Each hip and knee of the exoskeleton is driven by a frameless motor lying along the thigh. This part holds the motor and joins it to the thigh.

Datum: motor axis; z from the apex of its bevel gears, X to the front.
- Front bearing 22 × 7, from z = 27.5. An 18 mm opening must remain before it for the pinion.
- Stator 50 × 14, from z = 42, bonded; windings reach from 36.8 to 60.
- Rear cap, with a 50 mm register, at z = 62. It holds the shaft's rear bearing.
- Thigh: a flat floor 15 mm from the axis, starting at z = 22.5. The floor lies on one side at hips and on the other at knees. M4 threads at X = ±20, z = 27.5; 3 mm dowels at X = ±13.6, z = 29.5.
- Leads leave toward +X at z = 38.5.
- A cover is screwed on with an M3 screw from −X at z = 58.1, its boss 30 mm from the axis.
- From z = 33, room of 27.5 mm in front and 28 mm to each side. Behind X = −11.3 the cover is rounded to a radius of 28 mm. The thigh's inside corner in front, at z = 32.5, has a radius of 3.5 mm.
- Motor torque 0.9 N m; 240 a year.

The cap centres the shaft's rear bearing in the stator's bore. The bevels run well only if this bore and the pinion bearing share one axis, so both seats are bored from the open rear end in one set-up. The bores widen toward the rear: 18, 22, 47.6 and 50 mm.

The front is a block 50 × 30 mm that lies on the thigh's floor. Its M4 holes are counterbored from both sides and the dowel holes go right through. The same piece therefore seats on either face and serves hips and knees.

The barrel is 53 mm wide to fit between the cover's walls, which leaves 1.5 mm beside the stator. That is enough where only 0.9 N m of reaction acts and the bonded stator stiffens the wall. The corners are thicker and take the cap's four M3 screws. The rear wall is 5 mm and takes the cover's screw.

I mill it from 6061-T6, which also leads the motor's heat away.

The model, in FreeCAD:

```python
"""Motor housing. Along Z from the apex of the bevels; the leads leave toward +X."""

import math
import FreeCAD as App
import Part
from FreeCAD import Vector

PITCH = {2: 0.4, 2.5: 0.45, 3: 0.5, 4: 0.7, 5: 0.8, 6: 1, 8: 1.25}
CLEARANCE = {2.5: 2.9, 3: 3.4, 4: 4.5, 5: 5.5, 6: 6.6, 8: 9}
COVER_REAR_SCREWS = ((47, 0), (141, 0.6))  # place along the thigh from the joint's axis, and depth of the head
BELT_PITCH = 3
BELT_TEETH = 89
PULLEY_TEETH = 32
BELT_SPAN = (BELT_TEETH - PULLEY_TEETH) * BELT_PITCH / 2 - 0.25  # from the joint's axis to the apex, set by a belt that goes on slack
MOTOR_Y = -20
CROSS_R = math.sqrt(BELT_SPAN**2 - MOTOR_Y**2)  # the apex, along the thigh from the joint's axis
SEAT_608 = 21.99
NOSE_W = 15
NOSE_FROM = 22.5
BARREL_FROM = 33
BARREL_TO = 62
NOSE_SCREW, NOSE_DOWEL = (20, 27.5), (13.6, 29.5)
MOTOR_REAR = 30
CAP_SCREWS = [(a * 22.5, b * 17.6) for a in (-1, 1) for b in (-1, 1)]
STATOR_OD = 50
STATOR_FROM = 42
FRONT_BEARING = 27.5
LEAD_HOLE = 38.5
X, Y, Z = Vector(1, 0, 0), Vector(0, 1, 0), Vector(0, 0, 1)


def box(x0, x1, y0, y1, z0, z1):
    return Part.makeBox(x1 - x0, y1 - y0, z1 - z0, Vector(x0, y0, z0))


def turned(*profile):
    """Revolves corners (diameter, z) about Z."""
    points = [Vector(d / 2, 0, z) for d, z in profile]
    face = Part.Face(Part.makePolygon(points + points[:1]))
    return face.revolve(Vector(0, 0, 0), Z, 360)


def tapped(x, y, mouth, end, d):
    """A blind tapped hole down from the height mouth; the drill goes deeper than the tap."""
    core = d - PITCH[d]
    drilled = end - 1.6 * PITCH[d]
    tool = turned((0, mouth), (d, mouth), (d, end), (core, end), (core, drilled), (0, drilled - 0.6 * core / 2))
    return tool.translated(Vector(x, y, 0))


barrel = box(-MOTOR_REAR, 27, -26.5, 26.5, BARREL_FROM, BARREL_TO)
barrel = barrel.common(Part.makeCylinder(65 / 2, BARREL_TO - BARREL_FROM, Vector(0, 0, BARREL_FROM)))
barrel = barrel.cut(box(25, 28, -30, 30, BARREL_FROM, BARREL_FROM + 1.6))  # clears the thigh's rounded inside corner

nose = box(-25, 25, -NOSE_W, NOSE_W, NOSE_FROM, BARREL_FROM)
nose = nose.makeFillet(1, [e for e in nose.Edges if e.BoundBox.ZLength > 1])
part = barrel.fuse(nose).removeSplitter()

tools = [turned((0, 20), (18, 20), (18, FRONT_BEARING), (SEAT_608, FRONT_BEARING), (SEAT_608, 34.7), (22.6, 35), (47.6, 35),
                (47.6, STATOR_FROM), (STATOR_OD + 0.05, STATOR_FROM), (STATOR_OD + 0.05, BARREL_TO - 0.3),
                (STATOR_OD + 0.65, BARREL_TO), (0, BARREL_TO))]
tools += [tapped(x, y, BARREL_TO, BARREL_TO - 7, 3) for x, y in CAP_SCREWS]
for side in (-1, 1):
    x, z = side * NOSE_SCREW[0], NOSE_SCREW[1]
    tools.append(Part.makeCylinder(CLEARANCE[4] / 2, 2 * NOSE_W, Vector(x, -NOSE_W, z), Y))
    tools.append(Part.makeCylinder(7.5 / 2, 2, Vector(x, -NOSE_W, z), Y))
    tools.append(Part.makeCylinder(7.5 / 2, 2, Vector(x, NOSE_W - 2, z), Y))
    tools.append(Part.makeCylinder(3.02 / 2, 2 * NOSE_W, Vector(side * NOSE_DOWEL[0], -NOSE_W, NOSE_DOWEL[1]), Y))
tools.append(Part.makeCylinder(6 / 2, 5, Vector(22, 0, LEAD_HOLE), X))
tools.append(Part.makeCylinder(3 / 2, MOTOR_REAR - 24, Vector(-MOTOR_REAR, 0, COVER_REAR_SCREWS[1][0] - CROSS_R), X))

for tool in tools:
    part = part.cut(tool)

result = part.removeSplitter()
Part.show(result)
```
